A floor-standing machine keeps its electrics in a cabinet with two front openings, mirror images of each other. This door closes one of them.

Measured from the opening's lower hinge-side corner, at the frame's front face:
- The opening is 550.5 mm wide and 482 mm high. The closed door lies flush with the frame.
- Pivot sleeves, 8 mm in diameter, stand 6 mm into the opening from below and above, 13 mm from the hinge side and 8 mm behind the face.
- The door rides on a 1.6 mm washer on the lower sleeve.
- A 30 N pot magnet, 16 mm across, pulls on the door 530 mm across and 385 mm up. Its face is 1.5 mm behind the front.
- A recessed snap-in pull needs a hole of 33 x 86 mm and 15 mm of depth.
- It opens by 110 degrees.
- An earth wire from the cabinet ends on an M5 x 10 stud, welded to the door's inner face 63 mm across and 240 mm up. The washers are nylon, so the pivots do not earth the door.

Dry indoor use; 120 a year.

The magnet has to hold the door directly, so I use sheet steel, DC01. At 1.5 mm its inner face just meets the magnet. A flat sheet this size would flap, so it is laser-cut and folded to a pan 20 mm deep, which also hides the body of the pull.

The pan is 545 x 477.5 mm. That leaves 3 mm at the hinge side, 2.5 mm at the free side and 2.9 mm on top. The pivot holes, 8.3 mm, go through the upper and lower flanges, 10 mm from the door's edge. They come within 0.85 mm of the bend, and folding would pull them out of round, so the laser cuts 4 mm pilot holes and they are drilled to 8.3 mm after folding. The square front corner would swing on √(10² + 8²) = 12.8 mm, inside the 13 mm available, and the bend's radius adds room.

The pull sits at mid-height, 43 mm from the free edge. The earth stud, also at mid-height, is a separate part that the program does not draw; it is welded on before the door is coated, and masked. Turned upside down, the same door fits the other opening, so there is only one part to make. The flanges stop 3.5 mm short of the corners so that the folds do not collide.

The part in OpenSCAD (millimetres):

```openscad
// Door, drawn for the left opening as seen from the front.
//
// The origin is the middle of the door's front face; x points to the free edge, y to the rear, z up.
// The opening's lower hinge-side corner lies at (-275.5, 0, -240.35).
// HALF, INNER, DOOR_X, PIVOT_X and HANDLE_X are distances from the machine's middle.

$fn = 96;

TUBE = 35;
HALF = 603;
INNER = HALF - TUBE;
THIN = 1.5;
DOOR_W = 545;
DOOR_H = 477.5;
DOOR_D = 20;
DOOR_GAP = 3;
DOOR_X = INNER - DOOR_GAP - DOOR_W / 2;
PIVOT_X = INNER - DOOR_GAP - 10;
PIVOT_Y = 8;
PIVOT_HOLE = 8.3;
HANDLE_X = 63;
HANDLE_HOLE = [33, 86];

DOOR_PIVOT = [DOOR_X - PIVOT_X, PIVOT_Y];

relief = 2 * THIN + 0.5;
eps = 0.01;

// A rectangle standing on the x axis, with its two lower corners rounded.
module trough(width, depth, r) {
    hull() {
        for (side = [-1, 1])
            translate([side * (width / 2 - r), r])
                circle(r);
        translate([-width / 2, depth - 1])
            square([width, 1]);
    }
}

// The section of a sheet with both edges folded to the rear; the inside radius is one thickness.
module folded(width, depth, t) {
    difference() {
        trough(width, depth, 2 * t);
        translate([0, t])
            trough(width - 2 * t, depth, t);
    }
}

difference() {
    union() {
        linear_extrude(height = DOOR_H - 2 * relief, center = true)
            folded(DOOR_W, DOOR_D, THIN);
        rotate([0, 90, 0])
            linear_extrude(height = DOOR_W - 2 * relief, center = true)
                folded(DOOR_H, DOOR_D, THIN);
    }

    // handle hole
    translate([DOOR_X - HANDLE_X - HANDLE_HOLE[0] / 2, -eps, -HANDLE_HOLE[1] / 2])
        cube([HANDLE_HOLE[0], THIN + 2 * eps, HANDLE_HOLE[1]]);

    // pivot holes
    translate(DOOR_PIVOT)
        cylinder(d = PIVOT_HOLE, h = DOOR_H + 2 * eps, center = true);
}
```
